Please design the end cap for the locating bearing of a heavy drive wheel, 60 a year. It must hold the bearing's outer ring against side loads of up to 47 kN, keep dust out and let a fitter grease the bearing.

Datum is the housing's outer face; z points outward. The housing is 230 mm in diameter with a 140 mm bore. The 140 x 33 bearing's outer ring ends at z = -7. Six M12 x 50 screws sit on a 200 mm circle. They also pass through the housing's 18 mm flange, into threads 22 mm deep behind it. A locknut of 105 mm diameter turns with the shaft and reaches z = 8; the shaft's end reaches z = 10. Nothing may stand beyond z = 30. The grease point takes an M6 nipple and must be reached from the rim.

The cap has to touch the bearing and seat on the housing together, so a spigot 7 mm long and 139.9 mm in diameter enters the bore and meets the outer ring. A plain 7 mm would not ensure this: the bearing alone may be 0.15 mm narrow, which would leave its ring loose by as much. So 7 mm is the nominal length, and the spigot is first turned to 7.5 mm. At assembly the fitter pushes the ring home and measures the depth from the housing's face to it; the spigot is then faced to that length within 0.05 mm, and cap and housing are marked as a pair. A 125 mm recess inside clears the locknut by 10 mm all round and the shaft's end by 3 mm. The closed end wall is 10 mm thick, which brings the cap to z = 23.

The flange matches the housing at 230 mm. At 10 mm thick it leaves 22 mm of each M12 screw for the thread. Side load bends it between the 150 mm boss and the screw circle: 47 kN round that boss is 100 N/mm, and over 25 mm of lever that gives about 150 MPa, which C45 bears.

A 5 mm drilling runs in from the rim at mid-thickness, midway between two screws, and opens into the recess beside the locknut. Its mouth is tapped M6.

It is turned from a sawn slice, drilled in a jig and blackened. The spigot's end, faced last, stays bright and lies in the bearing's grease.

CAD program (FreeCAD, mm):

```python
"""Outer cover. Here z = 0 is the wheel's middle, so the housing's outer face, the brief's datum, lies at z = 155."""

import math
import FreeCAD as App
import Part
from FreeCAD import Vector

HOUSING_FLANGE_D = 230
HOUSING_PCD = 200
HOUSING_OUT = 155
MAIN_BEARING = (80, 140, 33)
MAIN_BEARING_IN = 115
MAIN_BEARING_OUT = MAIN_BEARING_IN + MAIN_BEARING[2]
WHEEL_SEAL = (100, 125, 12)
COVER_T = 10
COVER_CAP_D = 150
COVER_OUT = 178
SHAFT_OUTER_END = MAIN_BEARING_OUT + 17
CLEARANCE = {3: 3.4, 4: 4.5, 5: 5.5, 6: 6.6, 8: 9, 10: 11, 12: 13.5, 16: 17.5, 20: 22}  # ISO 273
X = Vector(1, 0, 0)
Z = Vector(0, 0, 1)


def ring_of(count, pcd, start=0):
    turns = [math.radians(start + k * 360 / count) for k in range(count)]
    return [(pcd / 2 * math.cos(a), pcd / 2 * math.sin(a)) for a in turns]


def half_section(*points):
    """The section of a turned piece, from (diameter, z) corners."""
    corners = [Vector(0, d / 2, z) for d, z in points]
    return Part.Face(Part.makePolygon(corners + corners[:1]))


HOUSING_SCREWS = ring_of(6, HOUSING_PCD, 30)
GREASE_MOUTH = Vector(HOUSING_FLANGE_D / 2, 0, HOUSING_OUT + COVER_T / 2)
GREASE_WAY, GREASE_TAP_DEPTH = (5, 58), 8


def bearing_cover(spigot_end, middle):
    spigot, room, top = MAIN_BEARING[1] - 0.1, WHEEL_SEAL[1], HOUSING_OUT + COVER_T
    section = half_section((room, spigot_end), (spigot - 2, spigot_end), (spigot, spigot_end + 1), (spigot, HOUSING_OUT), (HOUSING_FLANGE_D - 2, HOUSING_OUT),
                           (HOUSING_FLANGE_D, HOUSING_OUT + 1), (HOUSING_FLANGE_D, top - 1), (HOUSING_FLANGE_D - 2, top), (COVER_CAP_D, top),
                           (COVER_CAP_D, COVER_OUT - 3), (COVER_CAP_D - 6, COVER_OUT), *middle, (room, middle[-1][1]))
    cover = section.revolve(Vector(0, 0, 0), Z, 360)

    cuts = [Part.makeCylinder(CLEARANCE[12] / 2, COVER_T + 2, Vector(x, y, HOUSING_OUT - 1), Z) for x, y in HOUSING_SCREWS]
    # the grease way and its tapped mouth start 1 mm outside the rim
    way_d, way_length = GREASE_WAY
    way = Part.makeCylinder(way_d / 2, way_length + 1, GREASE_MOUTH + X, -X)
    tap = Part.makeCylinder(6 / 2, GREASE_TAP_DEPTH + 1, GREASE_MOUTH + X, -X)
    for tool in cuts + [way, tap]:
        cover = cover.cut(tool)
    return cover.removeSplitter()


def make_outer_cover():
    """Clamps the locating bearing. The spigot is drawn at its nominal 7 mm; it is turned to 7.5 and faced at assembly to the measured depth of the ring."""
    return bearing_cover(MAIN_BEARING_OUT, [(0, COVER_OUT), (0, SHAFT_OUTER_END + 3)])


result = make_outer_cover()
Part.show(result)
```
